A double-acting miniature cylinder of 10 mm bore, hard-anodised aluminium, needs its piston. Measured from the cap's inner face, the cylinder's floor is at 5.75 mm and the stroke must be 3.25 mm, ending on both faces; the cap has a central recess of 4.5 mm, 2 mm deep. Air enters through openings that reach, with their lead-in, 0.6 mm from the cap and 0.55 mm from the floor, and a sliding seal must not cross them. On the floor side a 3.47 mm steel stem joins on the axis, held by an M2 pan head screw with a 4 mm head from the cap side. Air at 6.9 bar acts on either face, between -35 and 80 °C, and must not leak past the rim or the screw. The quantity is 1,000 a year.

Stroke and cylinder length leave 2.5 mm for the piston, so seal, stem joint and stops share that thickness. Phosphor bronze slides on the hard coat without a separate wear band, and the piece is turned from bar.

The rim is 9.96 mm. Its groove, 1.2 mm wide and 0.86 mm below the bore, squeezes a 1 mm O-ring by 14%. It sits in the middle, 0.65 mm from either face, so the seal stays clear of the air openings at both ends of the stroke. A 3.5 mm socket, 1.3 mm deep, centres the stem. A recess of 3.2 x 0.4 mm under the screw's head takes a 0.5 mm O-ring, since the screw hole would otherwise join the two chambers. That leaves a 0.8 mm web between recess and socket. Hubs of 6.5 mm stand 0.1 mm proud on both faces as stops, and let air in behind the rim to start the stroke.

The part in build123d (millimetres):

```python
"""Piston. Origin: on the hub that faces the cap."""

from build123d import *

BREAK = 0.1
GLAND_W = 1.2
GLAND_SLIDING = 0.86
SCREW_GLAND_D = 3.2
SCREW_GLAND_DEEP = 0.4
BORE = 10
PISTON_D, PISTON_T = BORE - 0.04, 2.5
PISTON_ROOT_D = BORE - 2 * GLAND_SLIDING
HUB_D, HUB_H = 6.5, 0.1  # stops that leave the air a way behind the piston
SOCKET_DEEP, SCREW_CLEAR = 1.3, 2.2
STEM_HOLE = 3.5


def gland(middle):
    """Where an O-ring groove about middle starts and ends."""
    return middle - GLAND_W / 2, middle + GLAND_W / 2


rim, hub, root, socket = PISTON_D / 2, HUB_D / 2, PISTON_ROOT_D / 2, STEM_HOLE / 2
near, far = HUB_H, PISTON_T - HUB_H
low, high = gland(PISTON_T / 2)
with BuildPart() as piston:
    with BuildSketch(Plane.XZ):
        Polygon((SCREW_CLEAR / 2, SCREW_GLAND_DEEP), (SCREW_GLAND_D / 2, SCREW_GLAND_DEEP), (SCREW_GLAND_D / 2, 0),
                (hub, 0), (hub + HUB_H, near), (rim - BREAK, near), (rim, near + BREAK), (rim, low), (root, low),
                (root, high), (rim, high), (rim, far - BREAK), (rim - BREAK, far), (hub + HUB_H, far), (hub, PISTON_T),
                (socket + BREAK, PISTON_T), (socket, PISTON_T - BREAK), (socket, PISTON_T - SOCKET_DEEP),
                (SCREW_CLEAR / 2, PISTON_T - SOCKET_DEEP), align=None)
    revolve(axis=Axis.Z)

result = piston.part
```
